- Glass slides, 76 x 26 mm, glide over this top of a microscope stage, which itself moves 51 mm front to back.
- From the centre of its top face, y rearward: round the light, from y -31.5 to 19.5, an 18 mm condenser nose must reach the glass.
- Base below: 124 mm wide, top at z -10.4; ball rows at x ±62.5, z -13.2. Its M3 stop screw stands at x 56.5, y -3, up to z -6.5; from there the stage moves 33 mm forward and 18 mm back.
- Carriage across the rear: 17.5 mm wide (19.1 at the top), underside z -6; ball rows at y 48 and 66.5, z -3.2. Its rack hangs to z -8.5, from y 48 to 58.5 and x -5 rightward.
- Balls: 3 mm, on 1 mm wires. One row per axis has a 1 mm backing strip, adjusted sideways.
- Drive: 15 x 40 mm block against z -10, centred on x 75.5, y 46, held by M3 screws at y 31 and 62. Its 10 mm pinion, at y 44, rises to z -6.2 and meets the carriage's rack.
- Flat top within 200 x 160 mm. Hands rest with 20 N; 50 N on a front corner.
- Millimetre scales for both axes.
- 800 yearly; 70% ethanol.

Two crossed guides and a light opening must share one low plate. It is milled from 6061-T6, 175 x 145 x 16 mm, and anodised because glass and hands rub on it.

The opening is a slot only 30 mm wide and 79 mm long, so a slide lying across it cannot drop through; one turned lengthwise can tip in. At the front end the light is 5 mm beyond the centre of the slot's round end, which leaves a 10 mm radius for the 9 mm nose. Below a 0.8 mm lip the slot is relieved along the light's path.

A channel below straddles the base, and one above takes the carriage. Their 4 mm grooves hold the wires; the left and rear grooves are deeper, for the strips, and set screws reach these through the walls. The left-hand screw holes are opened to 3.4 mm for 16 mm, leaving 6 mm to tap.

The low build costs metal: 1.2 mm remains under the rack's trench, and 0.8 mm below the lower grooves. The drive's pocket leaves 1 mm round the block.

The part in build123d (millimetres):

```python
"""Upper plate."""

from math import radians, sqrt, tan
from build123d import *

M3, M3_CLEAR = 3, 3.4
PLATE_W, PLATE_D, PLATE_H = 175, 145, 16
FRONT_R, REAR_R = 14, 2
OPENING_W, OPENING_L, OPENING_Y = 30, 79, -2
NOSE_LIP = 0.8  # under it, a condenser nose as wide as the opening clears both ends of the Y stroke
CEILING_Z = -10  # of the channel that straddles the base
X_FLOOR_Z = -6.3  # of the carriage's channel
TRENCH_X, TRENCH_W, TRENCH_R, TRENCH_Z = -12, 11.5, 3.5, -8.8  # room for the X rack
X_TRAVEL, Y_TRAVEL = (-23, 53), (-33, 18)
BALL_D = 3
WIRE_D = 1
GROOVE_H, GAP = 4, 1
WIRE_UP = (GROOVE_H - WIRE_D) / 2
WIRE_OUT = sqrt(((BALL_D + WIRE_D) / 2) ** 2 - WIRE_UP**2)
GROOVE_OUT = WIRE_OUT + WIRE_D / 2
RAIL_T = 1
RAIL_ROOM = 0.2
RAIL_OUT = GROOVE_OUT + RAIL_T + RAIL_ROOM
PRELOAD_AT = (-33, -11, 11, 33)
PRELOAD_BORE = 16
RAIL_SCREW_AT = (-55, 55)
Y_ROW_X, Y_ROW_Z, X_ROWS, X_ROW_Z = 62.5, -13.2, (48, 66.5), -3.2
BASE_Y = -7.5
Y_MID, X_MID = BASE_Y - sum(Y_TRAVEL) / 4, 10  # middles of the cages
X_RACE_MID = X_MID + sum(X_TRAVEL) / 4
Y_RACE_MID = Y_MID - sum(Y_TRAVEL) / 4
STOP_SLOT_W = 3.4
Y_STOP_TOP = -5.5
Y_STOP = (56.5, -3)  # the base's stop screw; near the Y drive's push at x 70, so that it does not twist the guide
TICK_DEPTH, TICK_ANGLE, TICK_LENGTHS = 0.12, 60, (4, 3, 2)
Y_SCALE_ZERO = -47
Y_SCALE_L = 60
X_VERNIER_ZERO, X_SCALE_L = -27.5, 90
X_SCALE_ZERO = X_VERNIER_ZERO + X_TRAVEL[0]
LIGHT_Y = -13.5
NOSE_Y, NOSE_L = LIGHT_Y - sum(Y_TRAVEL) / 2, Y_TRAVEL[1] - Y_TRAVEL[0] + OPENING_W
CARRIAGE_Y, CARRIAGE_W = sum(X_ROWS) / 2, X_ROWS[1] - X_ROWS[0] - GAP
CARRIAGE_Z = -6
DRIVE_X, DRIVE_Y = 75.5, 44
PINION_ROOM_D = 12
BLOCK_W = 15
BLOCK_ENDS = (-18, 22)
BLOCK_R = 3
BLOCK_PLAY = 1
BLOCK_SCREWS, BLOCK_TAP_L = (-13, 18), 6  # the rear one is also the X stop
ABOVE = (Align.CENTER, Align.CENTER, Align.MIN)


def ticks(steps, pitch):
    """Place and length of each tick: long at the tens, middling at the fives."""
    return [(i * pitch, TICK_LENGTHS[(i % 10 > 0) + (i % 5 > 0)]) for i in range(steps + 1)]


def graduation(steps, pitch):
    """V grooves in a row along x, reaching from the edge toward +y."""
    half = TICK_DEPTH * tan(radians(TICK_ANGLE / 2))
    with BuildPart() as marks:
        for length in TICK_LENGTHS:
            with BuildSketch(Plane.XZ):
                with Locations([(x, 0) for x, long in ticks(steps, pitch) if long == length]):
                    Polygon((-half, 0), (0, -TICK_DEPTH), (half, 0), align=None)
            extrude(amount=-length)
    return marks.part


def stop_slot(travel):
    """Middle and length of a slot that moves by travel over a standing M3 screw."""
    return -sum(travel) / 2, travel[1] - travel[0] + M3


def plate_outline():
    with BuildSketch() as outline:
        Rectangle(PLATE_W, PLATE_D)
        fillet(outline.vertices().group_by(Axis.Y)[0], FRONT_R)
        fillet(outline.vertices().group_by(Axis.Y)[-1], REAR_R)
    return outline.sketch


def block_outline(play=0):
    with BuildSketch() as outline:
        with Locations((0, sum(BLOCK_ENDS) / 2)):
            RectangleRounded(BLOCK_W + 2 * play, BLOCK_ENDS[1] - BLOCK_ENDS[0] + 2 * play, BLOCK_R + play)
    return outline.sketch


with BuildPart() as plate:
    extrude(plate_outline(), -PLATE_H)
    with BuildSketch():
        with Locations((0, OPENING_Y)):
            SlotOverall(OPENING_L, OPENING_W, rotation=90)
    extrude(amount=-PLATE_H, mode=Mode.SUBTRACT)
    # Room for the condenser's nose, round the light's path over the Y stroke
    with BuildSketch(Plane.XY.offset(-NOSE_LIP)):
        with Locations((0, NOSE_Y)):
            SlotOverall(NOSE_L, OPENING_W, rotation=90)
    extrude(amount=-PLATE_H, mode=Mode.SUBTRACT)
    # Y channel and its race grooves; the left one also takes the rail
    with BuildSketch(Plane.XZ):
        with Locations((0, CEILING_Z)):
            Rectangle(2 * Y_ROW_X + GAP, PLATE_H, align=(Align.CENTER, Align.MAX))
        with Locations((-Y_ROW_X - RAIL_OUT, Y_ROW_Z)):
            Rectangle(2 * Y_ROW_X + RAIL_OUT + GROOVE_OUT, GROOVE_H, align=(Align.MIN, Align.CENTER))
    extrude(amount=PLATE_D, both=True, mode=Mode.SUBTRACT)
    # X channel and its race grooves; the rear one also takes the rail
    with BuildSketch(Plane.YZ):
        with Locations((CARRIAGE_Y, X_FLOOR_Z)):
            Rectangle(CARRIAGE_W + 2 * GAP, PLATE_H, align=(Align.CENTER, Align.MIN))
        with Locations((X_ROWS[0] - GROOVE_OUT, X_ROW_Z)):
            Rectangle(X_ROWS[1] - X_ROWS[0] + GROOVE_OUT + RAIL_OUT, GROOVE_H, align=(Align.MIN, Align.CENTER))
    extrude(amount=PLATE_W, both=True, mode=Mode.SUBTRACT)
    with BuildSketch(Plane.XY.offset(X_FLOOR_Z)):
        with Locations((TRENCH_X, X_ROWS[0] - GAP / 2)):
            RectangleRounded(PLATE_W, TRENCH_W, TRENCH_R, align=(Align.MIN, Align.MIN))
    extrude(amount=TRENCH_Z - X_FLOOR_Z, mode=Mode.SUBTRACT)
    # Seat of the drive block, room for the X pinion, and the Y stop slot
    with BuildSketch(Plane.XY.offset(CEILING_Z)):
        with Locations((DRIVE_X, DRIVE_Y)):
            add(block_outline(BLOCK_PLAY))
    extrude(amount=-PLATE_H, mode=Mode.SUBTRACT)
    with Locations((DRIVE_X, DRIVE_Y, CEILING_Z)):
        Cylinder(PINION_ROOM_D / 2, CARRIAGE_Z - CEILING_Z, align=ABOVE, mode=Mode.SUBTRACT)
        with Locations([(0, y) for y in BLOCK_SCREWS]):
            Cylinder(M3 / 2, BLOCK_TAP_L, align=ABOVE, mode=Mode.SUBTRACT)
    middle, length = stop_slot(Y_TRAVEL)
    with BuildSketch(Plane.XY.offset(CEILING_Z)):
        with Locations((Y_STOP[0], Y_STOP[1] + middle)):
            SlotOverall(length, STOP_SLOT_W, rotation=90)
    extrude(amount=Y_STOP_TOP - CEILING_Z, mode=Mode.SUBTRACT)
    # Preload screws, from the left and from the rear
    with Locations([Plane((-PLATE_W / 2, Y_RACE_MID + y, Y_ROW_Z), z_dir=(-1, 0, 0)) for y in PRELOAD_AT + RAIL_SCREW_AT]):
        CounterBoreHole(M3 / 2, M3_CLEAR / 2, PRELOAD_BORE, PLATE_W / 2 - Y_ROW_X)
    with Locations([Plane((X_RACE_MID + x, PLATE_D / 2, X_ROW_Z), z_dir=(0, 1, 0)) for x in PRELOAD_AT + RAIL_SCREW_AT]):
        Hole(M3 / 2, PLATE_D / 2 - X_ROWS[1])
    with Locations(Location((PLATE_W / 2, Y_SCALE_ZERO, 0), 90)):
        add(graduation(Y_SCALE_L, 1), mode=Mode.SUBTRACT)
    with Locations((X_SCALE_ZERO, X_ROWS[1] + GAP / 2)):
        add(graduation(X_SCALE_L, 1), mode=Mode.SUBTRACT)

result = plate.part
```
